This part hangs on the free end of a metal bellows and receives the lobed nose of a plug-in servo coupling, without backlash. The datum is the flange face at the foot of the nose when seated; distances run towards the bellows.

The nose is 5.3 mm long. At the datum it has six lobes of 1.85 mm radius on a 12.2 mm circle, with flats 11.6 mm across, all narrowing 6 degrees a side. Only the lobe flanks may touch, and their tolerances shift the seat by 0.2 mm.

The bellows cuff is 16.44 mm inside, with a 0.22 mm wall. It is straight from its end at 3.6 to 5.2; the first fold begins at 5.5. Inside the bellows a tube, 11.4 mm outside and 9 mm inside, ends at 7.8 while the bellows is free, and at 7.0 once plugging in has shortened the bellows by 0.8 mm. The ring must land on the tube after 2 mm of travel from the free length.

Expect 1.75 Nm, reversing, and a 35 N pull on unplugging, dry, at up to 100 °C. Swept diameter is limited to 23 mm. Quantity: 1,500 a year.

Seating on the flanks alone settles the socket. It repeats the nose's lobes and 6 degree taper, but its flats are 11.8 mm across and its grooves are pointed, leaving 0.1 mm at the flats and 0.08 mm at the tips. The mouth stands 1.5 mm off the flange, well beyond the 0.2 mm shift.

I turn the ring to 20 mm across from 7075-T6 bar and mill the socket. The grooves are still about 1 mm in radius at the narrow end, so a 2 mm cutter passes.

A 16.4 mm spigot centres the cuff in a groove 1.8 mm deep, filled with epoxy. The spigot's face alone carries 1,750 / 8.2 / 81 mm² = 2.6 MPa. The spigot runs on 0.4 mm past the rim with a tapered lead for the cuff. Its end, at 5.8, is the face that meets the tube: the opening there is 10.6 mm across flats, smaller than the tube's 11.4 mm.

CAD program (FreeCAD, mm):

```python
"""Socket ring. Its mouth is at z = 0, 1.5 mm from the seated flange; z runs towards the bellows."""

import math

import FreeCAD as App
import Part
from FreeCAD import Vector

HUB_D = 20
EDGE = 0.2
RING_L = 3.9
LOBES, LOBE_CIRCLE, LOBE_R = 6, 12.2, 1.85
TAPER = 6
LEAD_IN = 0.35
FLUTE_R = 0.8
SOCKET_AF = 11.8
RELIEF_R = 1.65  # the socket's grooves are pointed and clear the lobes' tips, so that only the flanks wedge
FLANGE_GAP = 1.5
SPIGOT_D = 16.4
RING_GROOVE_W = 1.1
GROOVE_DEPTH = 1.8
SPIGOT_H, SPIGOT_LEAD = 0.4, 0.2


def lobed_outline(across_flats, z, inset):
    """Round lobes on the corners of a hexagon, blended into its flats and moved in by inset."""
    lobe_x = LOBE_CIRCLE / 2
    half = 180 / LOBES
    # direction from a lobe's centre to the centre of its flute
    rise = across_flats / 2 + FLUTE_R - lobe_x * math.cos(math.radians(half))
    blend = 90 + half - math.degrees(math.asin(rise / (LOBE_R + FLUTE_R)))
    flute_x = lobe_x + (LOBE_R + FLUTE_R) * math.cos(math.radians(blend))
    flute_y = (LOBE_R + FLUTE_R) * math.sin(math.radians(blend))
    relief_x = lobe_x + (LOBE_R - RELIEF_R) * math.sqrt(2)

    # centre x, centre y, radius, start angle, end angle
    lobe = [
        (flute_x, -flute_y, FLUTE_R + inset, -180 - half, -180 - blend),
        (lobe_x, 0, LOBE_R - inset, -blend, -45),
        (relief_x, 0, RELIEF_R - inset, -45, 45),
        (lobe_x, 0, LOBE_R - inset, 45, blend),
        (flute_x, flute_y, FLUTE_R + inset, 180 + blend, 180 + half),
    ]
    arcs = []
    for i in range(LOBES):
        turn = App.Rotation(Vector(0, 0, 1), i * 360 / LOBES)
        for x, y, r, start, end in lobe:
            points = []
            for angle in (start, (start + end) / 2, end):
                a = math.radians(angle)
                points.append(turn.multVec(Vector(x + r * math.cos(a), y + r * math.sin(a), z)))
            arcs.append(points)

    edges = []
    for i, (start, middle, end) in enumerate(arcs):
        edges.append(Part.Arc(start, middle, end).toShape())
        following = arcs[(i + 1) % len(arcs)][0]
        if end.distanceToPoint(following) > 1e-5:
            edges.append(Part.LineSegment(end, following).toShape())
    return Part.Wire(edges)


ring = Part.makeCylinder(HUB_D / 2, RING_L)
ring = ring.makeChamfer(EDGE, [e for e in ring.Edges if e.BoundBox.ZMax < 0.01])
spigot = Part.makeCone(SPIGOT_D / 2, SPIGOT_D / 2 - SPIGOT_LEAD, SPIGOT_H, Vector(0, 0, RING_L))
ring = ring.fuse(spigot).removeSplitter()

# the cuff's groove
groove_z = Vector(0, 0, RING_L - GROOVE_DEPTH)
groove = Part.makeCylinder(SPIGOT_D / 2 + RING_GROOVE_W, GROOVE_DEPTH, groove_z)
groove = groove.cut(Part.makeCylinder(SPIGOT_D / 2, GROOVE_DEPTH, groove_z))
ring = ring.cut(groove)

# the socket narrows upwards from the flange, with the lead-in at its mouth
slope = math.tan(math.radians(TAPER))
lead_z = LEAD_IN * math.cos(math.radians(TAPER))
top_z = RING_L + SPIGOT_H
socket = Part.makeLoft(
    [
        lobed_outline(SOCKET_AF, 0, FLANGE_GAP * slope - LEAD_IN),
        lobed_outline(SOCKET_AF, lead_z, (FLANGE_GAP + lead_z) * slope),
        lobed_outline(SOCKET_AF, top_z, (FLANGE_GAP + top_z) * slope),
    ],
    True,
    True,
)

result = ring.cut(socket)
Part.show(result)
```
